- Holds five thin copper cylinders concentric inside a vacuum capacitor, against a field that tries to pull them oval.
- Datum: the face toward the shell, z = 0, on the axis.
- Shell: a copper spigot 78.95 mm across, with a wall of 1.3 mm, whose end comes to z = 2.5.
- Cylinder roots, bored 1.7 mm deep:

| Bore, mm | Root at z, mm |
|---|---|
| 87.4 | 2.5 |
| 80.8 | 4.0 |
| 75.2 | 5.5 |
| 69.6 | 7.0 |
| 64.0 | 8.5 |

- Tips of the opposite cylinders stand between these, at z = 6.2, 7.7, 9.2 and 10.7 from the outside in. Keep 2 mm of axial room.
- The glass around it is 96 mm inside; keep 3.5 mm clear.
- All joints are brazed at 780 °C. 100 A RMS at 2 MHz passes through.
- 1,000 a year.

Five roots have to share one axis to a few hundredths of a millimetre, so all five seats are cut in one pass on a lathe. The material is oxygen-free copper, turned from tube because the middle is open.

Each seat is a step 1.5 mm high and 0.05 mm smaller in diameter than its root bore, for the braze. The face below each step squares the root. A 0.2 mm chamfer leads the cylinder on. Because the steps only get smaller toward one end, the tool reaches all of them and no groove can trap gas. The opposite tips keep 2.2 mm of axial room.

On the back, a 79 mm socket, 2.5 mm deep, takes the spigot. From there the bore narrows in a cone that follows the steps, which saves copper but leaves a stiff ring. The flange is 88.4 mm across, 3.8 mm from the glass, and its outer back edge has a 2 mm round.

The model, in build123d:

```python
"""Left base."""

from build123d import *

BRAZE_GAP = 0.025
CYLINDERS = 9
GAP = 1
CYL_T, ROOT_T = 0.4, 0.3
CYL_R = [43.5 - i * (GAP + CYL_T) for i in range(CYLINDERS)]
ROOT_X = 34.5
CUFF_RISE = 0.5
ROOT_R = [CYL_R[0] + CUFF_RISE, *CYL_R[1:]]
STEP_H, STEP_CHAMFER = 1.5, 0.2
ROOTS_X = [ROOT_X - i // 2 * STEP_H for i in range(CYLINDERS + 1)]
BASE_X, BASE_LEDGE, BASE_ROUND = 37, 0.2, 2
SOCKET_R, SOCKET_H, SOCKET_FLOOR, BASE_LAND = 39.5, 2.5, 4, 2.5
UP = (Align.CENTER, Align.CENTER, Align.MIN)


def contour(corners):
    with BuildLine() as line:
        if radii := [c[2] for c in corners if c[2:]]:
            FilletPolyline([c[:2] for c in corners], radius=radii)
        else:
            Polyline(corners)
    return line.wire()


def core(corners):
    """Section of all that lies between a profile and the axis."""
    first, last = corners[0], corners[-1]
    with BuildSketch(Plane.XZ) as section:
        with BuildLine():
            add(contour(corners))
            Polyline(*dict.fromkeys([last, (0, last[1]), (0, first[1]), first]))
        make_face()
    return section.sketch


def base_steps(side):
    """Radius and foot of each step, from the outermost in."""
    return [(ROOT_R[i] - ROOT_T - BRAZE_GAP, BASE_X - ROOTS_X[i]) for i in range(side, CYLINDERS, 2)]


def base_bore(side):
    r, foot = base_steps(side)[-1]
    bore, floor = r - BASE_LAND, SOCKET_R - SOCKET_FLOOR
    return [(SOCKET_R, 0), (SOCKET_R, SOCKET_H), (floor, SOCKET_H), (bore, foot), (bore, foot + STEP_H)]


LEFT, RIGHT = SIDES = (0, 1)
side = LEFT

with BuildPart() as base:
    Cylinder(ROOT_R[side] + BASE_LEDGE, BASE_X - ROOT_X, align=UP)
    fillet(base.edges().sort_by(Axis.Z)[0], BASE_ROUND)
    for r, foot in base_steps(side):
        with Locations((0, 0, foot)):
            Cylinder(r, STEP_H, align=UP)
        chamfer(base.edges().sort_by(Axis.Z)[-1], STEP_CHAMFER)
    revolve(core(base_bore(side)), Axis.Z, mode=Mode.SUBTRACT)

result = base.part
```
